- Closes a drone's body from below against spray; carries only a few light units. 30 a year.
- Datum: centre of the dome's rim, y to the rear, z up. The rim is an oval of 302.8 x 452.7; warm air must leave between the shells.
- Six arms, 25 wide and 36 high, every 60° from +x, axes at z = 11.
- Spacers under the deck end at z = -23: M3 at (±30, ±106), (±60, -58) and (±60, 32). The last four also hold a pod, in bushes of 4.5; its front is at y = -66.
- Through the floor pass a 50 square fan at the centre, posts of 18 at (±80, ±78), and leg flanges, fitted later: x 82 to 132, 46 wide, with a 28 wide nose to x = 140.5, both sides.
- Leads: 10 at (±55, 0), (58, -20), (0, -40); 11 at (-82, -40); 8 at (0, -147).
- 2.9 mm screws at (0, -158), (0, -136); M3 at (±12, 122); M6 switch at (0, 150).
- Sixteen arm screws above, 88 and 125 out, 18 either side of each slanted arm, need a driver.

A shallow shell that keeps spray out and carries little can be thin sheet. I vacuum form 1.5 mm polycarbonate, which stretches by about a tenth and ends at about 1.35 mm. This needs one simple tool at 30 a year, and I rout all openings from one side.

The floor is flat at z = -23 inside, so it lies on all eight spacers. From there the wall rounds up to the rim and ends 0.8 mm below it, which leaves the air seam.

Arm notches are 0.5 mm larger than the arms all round. The flange windows have 1.5 mm to spare, so that the legs go on and come off with the belly in place. The posts get 0.5 mm.

Sixteen 7 mm holes let a driver reach the slanted arms' screws and also let air out. Two of them, at (±59.6, -67.2), lie a third under the pod, which must come off before a driver reaches their screws. Four 5.2 mm holes towards the ends of the flat floor drain it.

The model, in CadQuery:

```python
"""Belly."""

import math
import cadquery as cq

ARMS = (0, 60, 120, 180, 240, 300)  # bearings; the arms at 0 and 180 carry their motors underneath
ARM_Z = 383
ARM_W = 25
ARM_H = 36
RIB_R = (88, 125)
RIB_W = 44
RIB_H = 41
RIB_SCREWS = 36
DECK_T = 1.5
LOWER_Z = ARM_Z - RIB_H / 2 - DECK_T
SKIN = 1.35
RIM_Z, EGG_DROP = 372, 6  # the egg's centre lies under the rim, which gives the dome its draft
SEAM = 0.8  # between dome and belly: the dome stands on the upper deck alone, and warm air leaves here
EGG = (151.5, 226.5, 154)  # half axes
RIM = tuple(half * math.sqrt(1 - (EGG_DROP / EGG[2]) ** 2) for half in EGG[:2])
BELLY_SPACER, BELLY_ROUND = 12, 60
BELLY_Z = LOWER_Z - BELLY_SPACER - SKIN
BAY_X = 111
DRAIN_AT, DRIVER_HOLE, BELLY_SCREW = (30, 125), 7, (30, 106)  # these holes all face down
BAY_DRAFT = 3
NOTCH_GAP, NOTCH_R = 0.5, 8
SHELL_HOLE = 5.2
TUBE_D = 28
LEG_X = 124
FLANGE_W = 46
FLANGE_FROM = 82
FLANGE_TO = 132
FLANGE_NOSE = 16.5
POD_SCREWS = ((60, -58), (-60, -58), (60, 32), (-60, 32))
POD_WAYS, POD_WAY_D = ((55, 0), (-55, 0), (58, -20), (0, -40)), 10  # cable openings in the belly
CAMERA_SCREWS = (-158, -136)
CAMERA_WAY = -147
POST_AT = (80, 78)
POST_D = (18, 14)
LATCH_WAY = (-82, -40)
FAN = (50, 15)
DROP_GROMMET = (8, 11, 14)
TERMINATOR_Y, TERMINATOR_SCREWS = 122, 24  # the termination receiver lies in the belly's tail
ARMING_Y = 150
ARMING_BUSH = (6, 9)
CLEAR = {2: 2.4, 2.2: 2.6, 2.9: 3.3, 3: 3.4, 4: 4.5, 5: 5.5}  # clearance holes
PANEL_PLAY = 0.2


def fourfold(x, y):
    return [(x, y), (-x, y), (-x, -y), (x, -y)]


def polar(r, angle, across=0):
    a = math.radians(angle)
    return r * math.cos(a) - across * math.sin(a), r * math.sin(a) + across * math.cos(a)


def rounded(corners, depth):
    """A prism down from z = 0 over a polygon through (x, y, corner radius)."""
    prism = cq.Workplane().polyline([c[:2] for c in corners]).close().extrude(-depth)
    for x, y, r in corners:
        if r:
            prism = prism.edges(cq.selectors.NearestToPointSelector((x, y, -depth / 2))).fillet(r)
    return prism


def arm_notches():
    """Room for the six arms through both shells."""
    notch = (
        cq.Workplane()
        .box(100, ARM_W + 2 * NOTCH_GAP, ARM_H + 2 * NOTCH_GAP, centered=(False, True, True))
        .edges("|X")
        .fillet(NOTCH_R)
        .translate((0, 0, ARM_Z - RIM_Z))
        .val()
    )
    return cq.Workplane().polarArray(BAY_X + 20, 0, 360, len(ARMS)).eachpoint(lambda loc: notch.moved(loc))


def belly_body(inset):
    """The belly as a solid: a flat oval that rounds up to the rim."""
    last, draft = math.radians(80), math.tan(math.radians(BAY_DRAFT))
    depth = (RIM_Z - BELLY_Z) / math.sin(last)
    ovals = []
    for k in range(9):
        turn = last * k / 8
        normal = cq.Vector(math.cos(turn) / BELLY_ROUND, math.sin(turn) / depth, 0).normalized()
        inward = BELLY_ROUND * (1 - math.cos(turn)) + draft * depth * math.sin(turn) + inset * normal.x
        z = inset * (normal.y if k < 8 else 1) - depth * math.sin(turn)
        ovals.append(
            cq.Wire.makeEllipse(
                RIM[0] - inward, RIM[1] - inward, cq.Vector(0, 0, z), cq.Vector(0, 0, 1), cq.Vector(1, 0, 0)
            )
        )
    return cq.Workplane(obj=cq.Solid.makeLoft(ovals))


def flange_window(grow=0):
    """The leg flange in plan, about the leg's axis, cut 50 deep."""
    inner, outer, wide, boss = FLANGE_FROM - LEG_X - grow, FLANGE_TO - LEG_X + grow, FLANGE_W / 2 + grow, TUBE_D / 2 + grow
    half = [(FLANGE_NOSE + grow, boss, 4 + grow), (outer, boss, 3.5 - grow), (outer, wide, 4 + grow), (inner, wide, 4 + grow)]
    return rounded([*half, *[(x, -y, r) for x, y, r in half[::-1]]], 50)


def belly_openings():
    """Windows for the leg flanges, the posts, the fan and the cables."""
    flange = flange_window(1.5).translate((LEG_X, 0, 0))
    fan = cq.Workplane().rect(FAN[0] + 1, FAN[0] + 1).extrude(-50).edges("|Z").fillet(4)
    return (
        cq.Workplane()
        .pushPoints(fourfold(*POST_AT))
        .circle(POST_D[0] / 2 + 0.5)
        .pushPoints(POD_WAYS)
        .circle(POD_WAY_D / 2)
        .pushPoints([LATCH_WAY])
        .circle(DROP_GROMMET[1] / 2)
        .pushPoints([(0, CAMERA_WAY)])
        .circle(4)
        .extrude(-50)
        .union(fan)
        .union(flange)
        .union(flange.rotate((0, 0, 0), (0, 0, 1), 180))
    )


def terminator_screws():
    return [(side * TERMINATOR_SCREWS / 2, TERMINATOR_Y) for side in (1, -1)]


def belly_holes():
    """The drilled holes by diameter: for screws, for the pod's bushes and the drains, for the arming switch, and for a driver at the slanted arms' lower screws, where the cooling air leaves too."""
    return {
        CLEAR[3]: [*[(0, y) for y in CAMERA_SCREWS], *fourfold(*BELLY_SCREW), *terminator_screws()],
        SHELL_HOLE: [*POD_SCREWS, *fourfold(*DRAIN_AT)],
        ARMING_BUSH[0] + PANEL_PLAY: [(0, ARMING_Y)],
        DRIVER_HOLE: [(x, y) for x, y in rib_screws() if abs(y) > RIB_W / 2],
    }


def rib_screws():
    return [polar(r, bearing, side * RIB_SCREWS / 2) for bearing in ARMS for r in RIB_R for side in (1, -1)]


belly = (
    belly_body(0)
    .cut(cq.Workplane(origin=(0, 0, -SEAM)).rect(400, 500).extrude(10))
    .cut(belly_body(SKIN))
    .cut(arm_notches())
    .cut(belly_openings())
)
for d, spots in belly_holes().items():
    belly = belly.cut(cq.Workplane().pushPoints(spots).circle(d / 2).extrude(-50))

result = belly
```
